Along each flank of a mobile robot runs an open gap, 105 to 128 mm over the ground, through which safety scanners look out. A barrier must stop anything pushed into that gap from reaching the wheels behind it. It stands on a floor plate whose top is 32 mm over the ground, and may rise to 135 mm. Across the robot it has to lie between a floor opening that ends 692 mm from the centreline and the scanners' line of sight at 720 mm. Lengthwise, the scanners begin 594 mm either side of the middle. Two 4 mm bulkheads cross its line, 540 to 544 mm from the middle; each has a notch there, 4 mm wide and 51.5 mm high, open at the bottom. It bears only an accidental push. The yearly need is 200.

The barrier only has to be closed and stay put, so it is a flat strip of 2 mm S235, laser-cut with no bends. It is 1,184 mm long, which ends it 2 mm short of the scanners, and 103 mm high, from the floor plate to the permitted top. That covers the whole gap with 7 mm to spare above it.

The bulkheads would otherwise cut it into three pieces. Instead it has two slots from the top edge, 51.5 mm deep, and the bulkheads' notches drop over them like a halved joint. The slots are 4.4 mm wide for the 4 mm plates, so the parts go together without force. The joint holds the strip upright while it is welded, and the bulkheads then brace it near both ends.

The model, in build123d:

```python
"""Wheel guard."""

from functools import cache
from build123d import *

CLEARANCE = 30  # ground to the floor plate's underside
FLOOR_T = 2
PLINTH_TOP = 135
FLOOR_Z = CLEARANCE + FLOOR_T
TUBE = 80
CASTOR_X = 500
BULKHEAD_X, BULKHEAD_T = CASTOR_X + TUBE / 2, 4
WHEEL_GUARD_X = 592
WHEEL_GUARD_H = PLINTH_TOP - FLOOR_Z
SIDES = (1, -1)  # towards the two ends of the strip


@cache
def make_wheel_guard():
    """Shuts the scanners' gap off from the wheels along a flank; it is halved into the bulkheads.

    Drawn lying flat: x = 0 is the robot's middle, y = 0 the floor plate's top, and +Y points up once it stands."""
    with BuildPart() as guard:
        with BuildSketch():
            Rectangle(2 * WHEEL_GUARD_X, WHEEL_GUARD_H, align=(Align.CENTER, Align.MIN))
            with Locations(*[(s * (BULKHEAD_X + BULKHEAD_T / 2), WHEEL_GUARD_H) for s in SIDES]):
                Rectangle(BULKHEAD_T + 0.4, WHEEL_GUARD_H, mode=Mode.SUBTRACT)
        extrude(amount=FLOOR_T)
    return guard.part


result = make_wheel_guard()
```
